A rocker that carries one drive wheel and one front castor of an indoor robot needs a bearing block on the chassis. Heights are from the chassis plate's top. The rocker's pivot lies 21 mm up, running across the robot; its bushes have a 12 mm bore and measure 32 mm over their flanges. The rocker rises 22 mm above the pivot and swings 6 degrees one way and 4 the other. A second plate, 99 mm up, must be supported too. From the block's middle the tyre is 36 mm outboard, the battery opening 40 mm inboard, and the brake 33 mm behind the pivot.

The pivot takes 830 N vertically, with 80 N sideways at the floor, 127 mm below it. The 830 N comes up through the tyre, whose middle is 59 mm outboard of the block's and 75 mm behind the pivot, and through the castor, which swivels 47 mm inboard and 82 mm ahead, with a trail of 24 mm. The wheel's direction must return after removal. A 6 mm bundle of motor cables needs holding on the inboard side. Yearly need: 400.

One block, 40 x 60 x 99 mm, does both jobs: two cheeks carry the pin, and the solid top supports the upper plate. I mill it from 6061, because both bores must be in line; they are reamed to 12 mm in one pass.

The slot is 32.3 mm wide, which leaves 0.3 mm over the flanges, and 64 mm high. Each cheek is then 13.85 mm thick. The cheeks share the load least evenly when the castor touches the floor 94 mm ahead of the pivot and 26 mm inboard. The tyre then bears 462 N and the castor 368 N, which adds (462 x 59 - 368 x 26) / 46 = 385 N to a cheek's 415 N. The side load adds 80 x 127 / 46 = 221 N: 1021 N on 12 x 13.85 mm, just over 6 MPa, which is still little for 6061.

Each foot has an M6 thread and a seat for a 5 mm dowel, set diagonally. The dowels, 50 mm apart, bring the wheel back to its direction. Two M5 threads hold the upper plate. An M4 screw across the inboard cheek locks the pin, and an M4 thread in the inboard face takes a cable clip.

The part in CadQuery (millimetres):

```python
"""Pivot fork."""

import math
import cadquery as cq


def grid(centre, dx, dy):
    """The corners of a rectangle; two spots if one side is 0."""
    return sorted({(centre[0] + i * dx / 2, centre[1] + j * dy / 2) for i in SIDES for j in SIDES})


SIDES = (-1, 1)
UP = (True, True, False)
PITCH = {3: 0.5, 4: 0.7, 5: 0.8, 6: 1.0, 10: 1.5}
CLEAR = {3: 3.4, 4: 4.5, 5: 5.5, 6: 6.6, 10: 11}
LEAD = 0.5  # lead-in chamfer
CHASSIS_Z = 100
CHASSIS_T = 6
FLOOR_Z = CHASSIS_Z + CHASSIS_T
MIDDLE_Z = 205
WHEEL_D = 170
AXLE_Z = WHEEL_D / 2
FLATS = 14
CLAMP_GAP = 1
CARRIER_W = 30
CARRIER_Z = (CLAMP_GAP - FLATS / 2, 56)
BEAM_H = 28
ARM_Z = AXLE_Z + CARRIER_Z[1]
PIVOT_Z = ARM_Z - BEAM_H / 2
PIVOT_D = 12
BUSH_T = 1
FORK_L, FORK_W, FORK_H, FORK_SLOT_H, FORK_PLAY = 40, 60, MIDDLE_Z - FLOOR_Z, 64, 0.3  # a fork stands between chassis and middle plate; its -y side is inboard
FORK_SLOT_W, FORK_PIVOT_Z, CHEEK_Y = CARRIER_W + 2 * BUSH_T + FORK_PLAY, PIVOT_Z - FLOOR_Z, 23
FORK_FOOT_SCREWS, FORK_DOWELS = ([(side * x, side * CHEEK_Y) for side in SIDES] for x in (-10, 10))
FORK_TOP_SCREWS = grid((0, 0), 0, 40)
FORK_THREAD = 12
FORK_PILOT = 14
DOWEL_SEAT = 4.98
DOWEL_SEAT_L = 8
DOWEL_DRILL = 4.8
CLIP_REACH = 11
FORK_CLIP = cq.Location(cq.Plane((0, -FORK_W / 2, 62), (0, 0, 1), (0, -1, 0)))  # holds the motor's leads


def section(*points):
    """Half of a turned piece, as radius and height."""
    return cq.Workplane("XZ").polyline(points).close()


def turned(*points):
    return section(*points).revolve(360, (0, 0), (0, 1)).val()


def drill_point(d):
    return d / 2 / math.tan(math.radians(59))


def tapped(d, thread, pilot):
    """A blind tapped hole, down from z = 0."""
    core = d - PITCH[d]
    return turned((0, 0), (d / 2, 0), (d / 2, -thread), (core / 2, -thread), (core / 2, -pilot), (0, -pilot - drill_point(core)))


def above(spots, z):
    return [cq.Location((x, y, z)) for x, y in spots]


def below(spots, z):
    return [cq.Location((x, y, z), (180, 0, 0)) for x, y in spots]


PIVOT_SEAT = cq.Plane((0, -FORK_W / 2, FORK_PIVOT_Z), (1, 0, 0), (0, -1, 0))  # the pin goes in from the inboard side
LOCK_SEAT = cq.Plane((-FORK_L / 2, -CHEEK_Y, FORK_PIVOT_Z), (0, 0, 1), (-1, 0, 0))  # and a screw across that cheek locks it
CLIP_SEAT = FORK_CLIP * cq.Location((CLIP_REACH, 0, 0))

dowel, drill, deep = DOWEL_SEAT / 2, DOWEL_DRILL / 2, DOWEL_SEAT_L + 2
fork = (
    cq.Workplane("XY")
    .box(FORK_L, FORK_W, FORK_H, centered=UP)
    .cut(cq.Workplane("XY").box(FORK_L, FORK_SLOT_W, FORK_SLOT_H, centered=UP))
    .faces("<Z")
    .edges("|X")
    .filter(lambda e: abs(e.Center().y) < CHEEK_Y)
    .chamfer(LEAD)
    # H7, reamed through both cheeks at once
    .copyWorkplane(cq.Workplane(PIVOT_SEAT))
    .cskHole(PIVOT_D, PIVOT_D + 2 * LEAD, 90)
    .copyWorkplane(cq.Workplane(LOCK_SEAT))
    .cboreHole(4, CLEAR[4], FORK_L / 2)
)
for d, places in ((6, below(FORK_FOOT_SCREWS, 0)), (5, above(FORK_TOP_SCREWS, FORK_H)), (4, [CLIP_SEAT])):
    for place in places:
        fork = fork.cut(tapped(d, FORK_THREAD, FORK_PILOT).moved(place))
dowel_hole = turned((0, 0), (dowel, 0), (dowel, -DOWEL_SEAT_L), (drill, -DOWEL_SEAT_L), (drill, -deep), (0, -deep - drill_point(DOWEL_DRILL)))
for place in below(FORK_DOWELS, 0):
    fork = fork.cut(dowel_hole.moved(place))

result = fork
```
